The sensor tower of a driverless truck is a welded steel box. Its wiring is laid in through an opening in the back, with plugs already on, and that opening needs a lid.

The opening is 370 mm high. It is 134 wide at its foot and 80 at its top, in a flat 3 mm plate. Beside it the plate goes on for 22 mm to the tower's sloping edges. Above it, 44 mm are free up to a brace; below it, 52 mm down to the foot. The nearest part of the mast is 57 mm behind the plate, so the lid and whatever holds it should stay under 10.

It carries no load, but keeps dust and fingers out, and should not rattle while the truck rolls over floor joints. A fitter opens it perhaps twice a year. Yearly need: 300.

A flat lid on the outside is enough. It overlaps the opening by 16 mm on every side, which covers the gap against dust and leaves 6 mm of the tower's edge free. So it follows the taper: 402 high, 169 wide at the foot and 110 at the top, with 8 mm corners.

It is cut by laser from 2 mm DC01 and powder-coated. There is no load to carry, and flat sheet needs neither bends nor a tool.

Six M4 screws hold it, three down each side, in the middle of the overlap. They stand 170 mm apart in height, close enough to keep a 2 mm sheet from rattling. They screw straight into threads in the 3 mm plate, so nothing can drop into the tower. The holes are 4.5, for a little scatter. Lid and button heads together stay well within the 10 mm.

CAD program (build123d, mm):

```python
"""Tower hatch, drawn flat: x runs across from the tower's middle, y is the height above the floor that the truck stands on, and z = 0 is the outer face.
The opening's lower edge is at y = 1050, the top of the tower's foot at y = 998."""

import math
from build123d import *

DECK_TOP = 988
TOWER_FOOT_T = 10
TOWER_TOP = 1622
TOWER_WIDE = 93
TOWER_SLIM = 47.5
HATCH_LOW, HATCH_TOP, HATCH_RIM, HATCH_LAP, HATCH_T = 1050, 1420, 22, 16, 2


def sin(degrees):
    return math.sin(math.radians(degrees))


def tan(degrees):
    return math.tan(math.radians(degrees))


SIDES = (1, -1)
TOWER_LOW = DECK_TOP + TOWER_FOOT_T


def rounded(points):
    """A face through corners (u, v) or (u, v, radius)."""
    corners, stops, edges = [Vector(p[0], p[1]) for p in points], [], []
    for k, corner in enumerate(corners):
        radius = points[k][2] if len(points[k]) > 2 else 0
        if not radius:
            stops.append((corner, None, corner))
            continue
        back, on = (corners[k - 1] - corner).normalized(), (corners[(k + 1) % len(corners)] - corner).normalized()
        half = back.get_angle(on) / 2
        reach = radius / tan(half)
        stops.append((corner + back * reach, corner + (back + on).normalized() * (radius / sin(half) - radius), corner + on * reach))
    for (start, middle, end), following in zip(stops, stops[1:] + stops[:1]):
        if middle is not None:
            edges.append(Edge.make_three_point_arc(start, middle, end))
        if (following[0] - end).length > 1e-6:
            edges.append(Edge.make_line(end, following[0]))
    face = Face(Wire(edges))
    return face if face.normal_at().Z > 0 else -face


def both(half):
    """The right half's corners, then their mirror images."""
    return half + [(-p[0], *p[1:]) for p in half[::-1]]


def rod(diameter, start, end, points=((0, 0),), plane=Plane.XY, mode=Mode.ADD):
    """Round features at points of a plane, from start to end along its normal."""
    with Locations(*[plane.location * Pos(u, v, (start + end) / 2) for u, v in points]):
        Cylinder(diameter / 2, abs(end - start), mode=mode)


def holes(diameter, points=((0, 0),), start=-1, end=30, plane=Plane.XY):
    rod(diameter, start, end, points, plane, Mode.SUBTRACT)


def tower_half(z):
    return TOWER_WIDE + (TOWER_SLIM - TOWER_WIDE) * (z - TOWER_LOW) / (TOWER_TOP - TOWER_LOW)


def hatch_holes():
    return [(side * (tower_half(z) - HATCH_RIM + HATCH_LAP / 2), z) for z in (HATCH_LOW + 15, (HATCH_LOW + HATCH_TOP) / 2, HATCH_TOP - 15) for side in SIDES]


def hatch_outline(grown):
    return rounded(both([(tower_half(z) - HATCH_RIM + grown, z, 8) for z in (HATCH_LOW - grown, HATCH_TOP + grown)]))


with BuildPart() as part:
    extrude(hatch_outline(HATCH_LAP), HATCH_T)
    holes(4.5, hatch_holes())

result = part.part
```
